Each leg of a motion platform ends in cardan joints, made of two of these yokes facing each other, a quarter turn apart, on a bought cross. From the mounting face, the pin axis lies 35 mm up. Two needle cups, 19 mm in diameter and 9.5 mm long, sit on it with their outer ends 24 mm from the centre, held by 19 × 1 circlips; the inner 1.5 mm of each cup is its seal. The mounting face meets a 35 mm recess, 2.5 mm deep, and four M6 threads on a 52 mm circle, at 45° to the pin. The joint must bend 60° each way about either pin, carry 7 kN along the leg in a runaway stop, and pass 11 N m. We need 1,800 a year indoors, and 600 more that differ only in their flange holes.

With 2,400 blanks a year, a forging die pays. C45 is forged with 5° of draft outside and 3.5° on the ears; flange, spigot and eyes are then machined.

The flange is 65 mm across and 7 mm thick, spot-faced to 6 mm under the screws. Its 34.94 mm spigot is 2 mm high and centres the joint.

The ears stand 32 mm apart, so each eye begins where the cup's seal ends and backs all of the needles. The eye's wall is 3 mm. Half of 7 kN over two walls of about 28 mm² each, after fillets and groove, gives 63 MPa.

At 60° the other yoke's ear tips reach 28.7 mm below the pin, 0.7 mm past the web's face. A dish 2 mm deep in the web gives them room, with 1.3 mm to spare. The eyes open outward at 30° beyond the circlip groove, to lead the cups in.

CAD program (CadQuery, mm):

```python
"""Yoke."""

from math import atan2, cos, degrees, hypot, radians, sin, tan
import cadquery as cq

CLEAR = {4: 4.5, 5: 5.5, 6: 6.6, 8: 9, 10: 11, 12: 13.5}
LEAD_IN = 0.5
YOKE_H, FLANGE_D, FLANGE_T, FLANGE_PCD = 35, 65, 6, 52
SPIGOT_D = 35
SPIGOT_H = 2
SPIGOT_PLAY = 0.06
WEB_T, EAR_R, EAR_GAP = 7, 12.5, 32                 # the eyes hold the cups over all of their needles; only the seals stand out
EAR_FILLET, GAP_FILLET, ROOT_FILLET = 2, 2.8, 1.5
FORGE_DRAFT, EAR_DRAFT = 5, 3.5
EAR_SKIN = [(31, WEB_T), (28.5, YOKE_H), (26, YOKE_H + EAR_R + 1)]     # the ears' barrel: radius, height
DISH_D, DISH_FLOOR_D, DISH_DEPTH = 24, 19, 2        # in the web, for the tips of the other yoke's ears
EYE_LEAD_AT, EYE_LEAD_ANGLE = 26.4, 30              # a cup's lead-in opens from here outward
SPOT_FACE_D = 11
CUP_D = 19
CROSS_SPAN = 48
TRUNNION_SPAN = 42
CLIP_GROOVE_D = 20
CLIP_GROOVE_W = 1.1


def polar(radius, angle):
    return radius * cos(radians(angle)), radius * sin(radians(angle))


def section(points):
    """Half a turned piece's section, from (diameter, height) points."""
    return cq.Workplane("XZ").polyline([(d / 2, z) for d, z in points]).close()


def skin_middle():
    """The middle of the barrel's upper arc, which leaves the lower skin at the forging draft."""
    (r0, z0), (r1, z1) = EAR_SKIN[1:]
    half = (degrees(atan2(r0 - r1, z1 - z0)) - FORGE_DRAFT) / 2
    reach = hypot(r0 - r1, z1 - z0) / 2 / cos(radians(half))
    along, across = polar(reach, FORGE_DRAFT + half)
    return r0 - across, z0 + along


def yoke_ears(foot):
    """The forged top of a yoke: two drafted ears on a dished web that reaches down to `foot` (diameter, height) points."""
    lean, ear_lean, rise = tan(radians(FORGE_DRAFT)), tan(radians(EAR_DRAFT)), YOKE_H - WEB_T
    shoulder = polar(EAR_R, EAR_DRAFT)
    root, top = shoulder[0] + (rise + shoulder[1] + 1) * ear_lean, YOKE_H + EAR_R + 1

    barrel = (
        cq.Workplane("XZ")
        .moveTo(*EAR_SKIN[2])
        .lineTo(0, top)
        .lineTo(0, WEB_T - 1)
        .lineTo(EAR_SKIN[0][0] + lean, WEB_T - 1)
        .lineTo(*EAR_SKIN[1])
        .threePointArc(skin_middle(), EAR_SKIN[2])
        .close()
        .revolve(360, (0, 0), (0, 1))
    )
    outline = (
        cq.Workplane("YZ")
        .moveTo(-shoulder[0], YOKE_H + shoulder[1])
        .lineTo(-root, WEB_T - 1)
        .lineTo(root, WEB_T - 1)
        .lineTo(shoulder[0], YOKE_H + shoulder[1])
        .threePointArc((0, YOKE_H + EAR_R), (-shoulder[0], YOKE_H + shoulder[1]))
        .close()
        .extrude(FLANGE_D, both=True)
    )
    gap = (
        cq.Workplane("XZ")
        .polyline([(s * (EAR_GAP / 2 + (z - YOKE_H) * ear_lean), z) for s, z in ((-1, 0), (1, 0), (1, top), (-1, top))])
        .close()
        .extrude(FLANGE_D, both=True)
    )
    ears = barrel.intersect(outline).cut(gap)

    flanks = [f for f in ears.faces().vals()
              if f.geomType() == "CYLINDER" or f.geomType() == "PLANE" and abs(f.normalAt().y) > 0.9]
    flank_edges = [e for f in flanks for e in f.Edges()]
    rims = [e for e in ears.edges().vals()
            if sum(e.isSame(other) for other in flank_edges) == 1 and e.Center().z > WEB_T]
    inner = [e for e in rims if abs(e.Center().x) < TRUNNION_SPAN / 2]
    outer = [e for e in rims if abs(e.Center().x) >= TRUNNION_SPAN / 2]
    ears = cq.Workplane(obj=ears.val().fillet(GAP_FILLET, inner).fillet(EAR_FILLET, outer))

    web = section(
        [(DISH_D, WEB_T), (DISH_FLOOR_D, WEB_T - DISH_DEPTH), (0, WEB_T - DISH_DEPTH), (0, foot[0][1]), *foot]
    ).revolve(360, (0, 0), (0, 1))
    return (
        ears.union(web)
        .edges()
        .filter(lambda e: abs(e.Center().z - WEB_T) < 0.01 and abs(e.Center().x) > 1)
        .fillet(ROOT_FILLET)
    )


YOKE_FOOT = ((SPIGOT_D - SPIGOT_PLAY - 2 * LEAD_IN, -SPIGOT_H), (SPIGOT_D - SPIGOT_PLAY, LEAD_IN - SPIGOT_H), (SPIGOT_D - SPIGOT_PLAY, 0),
             (FLANGE_D - 2 * LEAD_IN, 0), (FLANGE_D, LEAD_IN), (FLANGE_D, WEB_T))


def bored_yoke():
    """Flange face at z = 0, eyes along x. A stepped drift presses the first cup just past its groove; the second pushes it back onto its circlip."""
    lead = FLANGE_D / 2 - EYE_LEAD_AT
    groove = CROSS_SPAN / 2
    eye = (
        cq.Workplane("XZ", origin=(0, 0, YOKE_H))
        .polyline([
            (0, 0),
            (0, CUP_D / 2),
            (groove, CUP_D / 2),
            (groove, CLIP_GROOVE_D / 2),
            (groove + CLIP_GROOVE_W, CLIP_GROOVE_D / 2),
            (groove + CLIP_GROOVE_W, CUP_D / 2),
            (EYE_LEAD_AT, CUP_D / 2),
            (FLANGE_D / 2, CUP_D / 2 + lead * tan(radians(EYE_LEAD_ANGLE))),
            (FLANGE_D / 2, 0),
        ])
        .close()
        .revolve(360, (0, 0), (1, 0))
    )
    return yoke_ears(YOKE_FOOT).cut(eye).cut(eye.mirror("YZ"))


result = (
    bored_yoke()
    .copyWorkplane(cq.Workplane("XY", origin=(0, 0, YOKE_H + EAR_R)))
    .polarArray(FLANGE_PCD / 2, 45, 360, 4)
    .cboreHole(CLEAR[6], SPOT_FACE_D, YOKE_H + EAR_R - FLANGE_T, YOKE_H + EAR_R)
)
```
